- Four of these hold a small two-stroke aircraft engine off its mounting plate.
- The engine's back plate has M5 threads on a 46 mm square. The 6 mm mounting plate has clearance holes to match, and its near face must be 50 mm from the back plate.
- An M5 x 65 screw goes through plate and standoff into the engine, and is tightened to about 5 kN.
- M6 nuts with 12 mm washers lie on the same plate at ±36, ±31 mm from the engine's axis.
- In use: 155 N of thrust, shared by the four, with constant vibration; hot air, oil and petrol.
- Technicians take the engine off for overhaul.
- 320 a year.

The screw's clamping force governs this part, not the thrust, which is only 39 N each. I make it a plain tube, faced and drilled from drawn 6061-T6 bar.

The diameter is 12 mm. From a screw at 23, 23 mm to the nearest washer's centre is 15.3 mm, so 3.3 mm stays free between them. With a 5.5 mm bore and the ends chamfered to 11 mm, the end area is π/4 x (11² − 5.5²) = 71 mm², and 5 kN gives 70 MPa. The alloy yields at about 275 MPa, so the length doesn't creep under the screw and the joint keeps its tension against vibration.

The length is 50 mm. All four must match, or the engine would sit skewed, so both ends are faced. The outer edges have 0.5 mm chamfers. The screw takes up 56 mm in plate and standoff, which leaves 9 mm of thread in the engine. Anodising protects it from the wet.

The model, in build123d:

```python
"""Engine standoff."""

from build123d import *

UP_FROM = (Align.CENTER, Align.CENTER, Align.MIN)
LEAD_IN = 0.5
FIREWALL_T = 9
CLEAR = {3: 3.4, 4: 4.5, 5: 5.5, 6: 6.6}  # clearance holes
FIREWALL_X = 1255
ENGINE_AT = (1340, 0, 320)
DAMPER_L = 20
ENGINE_PLATE_T = 6
ENGINE_PLATE_X = FIREWALL_X + FIREWALL_T + DAMPER_L
STANDOFF_D = 12
STANDOFF_L = ENGINE_AT[0] - ENGINE_PLATE_X - ENGINE_PLATE_T

with BuildPart() as standoff:
    Cylinder(STANDOFF_D / 2, STANDOFF_L, align=UP_FROM)
    chamfer(standoff.edges().filter_by(GeomType.CIRCLE), LEAD_IN)
    Cylinder(CLEAR[5] / 2, STANDOFF_L, align=UP_FROM, mode=Mode.SUBTRACT)

result = standoff.part
```
